Under each foam wing of a small aircraft lie a carbon tube and a servo lead, in grooves open to below. A cover should hold them in and leave the underside smooth.

Positions are from the root leading edge, x outboard and y forward. The left wing mirrors the right.

- Tube: 12 mm diameter, centre at y −56 and 10 mm above the underside, from the root to x 700.
- Lead channel: y −56 to −73, as far as x 690.
- A root plate covers the first 22 mm.
- Keep open: x 651 to 693 and x 214 to 250, behind y −71, for servo pockets; x 45 to 110, ahead of y −52, for a root recess.
- The wing's recess will be moulded to suit the cover, which is glued in.
- Wing depth: 200 mm at the root, 146 mm at x 872.
- 6,000 a year, as cheap as possible.

The tube's lowest line is 10 − 6 = 4 mm above the underside. A 4 mm foam sheet therefore fills the recess flush and bears on the tube.

Kept flat, with no feature in its thickness, the strip can be turned over for the other wing. One steel-rule die then blanks all 6,000.

It starts at x 26, clear of the root plate, and runs to x 720, 20 mm past the tube's end. It narrows from 62 to 44 mm as the wing tapers. Two notches from the rear edge leave the servo pockets open, and one from the front clears the root recess. At the outer pocket about 26 mm of strip remains, enough to carry on past it in one piece.

The front edge slants only from y −42 to −45, so it stays 5 mm or more ahead of the tube's front line, y −50, except at the root recess. A strip that ran on to x 868 and slanted back to y −54 there would cross that line at x 587 and lie 1.6 mm behind it at x 700. That would leave a slit in the underside and no foam ahead of the tube to glue to. It would also be 148 mm longer, with nothing to cover there.

The model, in CadQuery:

```python
"""Spar cover."""

import cadquery as cq

SPAR_COVER, SPAR_COVER_T = [(26, -42), (26, -104), (720, -89), (720, -45)], 4
CHANNEL_Y = (-73, -56)
SERVO_BAY, FLAP_BAY = (651, 693), (214, 250)
ROOT_RECESS = (45, 110), (-52, -39)


def make_spar_cover():
    cover = cq.Workplane("XY").polyline(SPAR_COVER).close().extrude(SPAR_COVER_T)
    for x0, x1 in (SERVO_BAY, FLAP_BAY):
        bay = cq.Workplane("XY", origin=(x0, CHANNEL_Y[0] + 2 - 50, 0)).box(
            x1 - x0, 50, SPAR_COVER_T, centered=False
        )
        cover = cover.cut(bay)
    (x0, x1), (y, _) = ROOT_RECESS
    recess = cq.Workplane("XY", origin=(x0, y, 0)).box(
        x1 - x0, 20, SPAR_COVER_T, centered=False
    )
    return cover.cut(recess)


result = make_spar_cover()
```
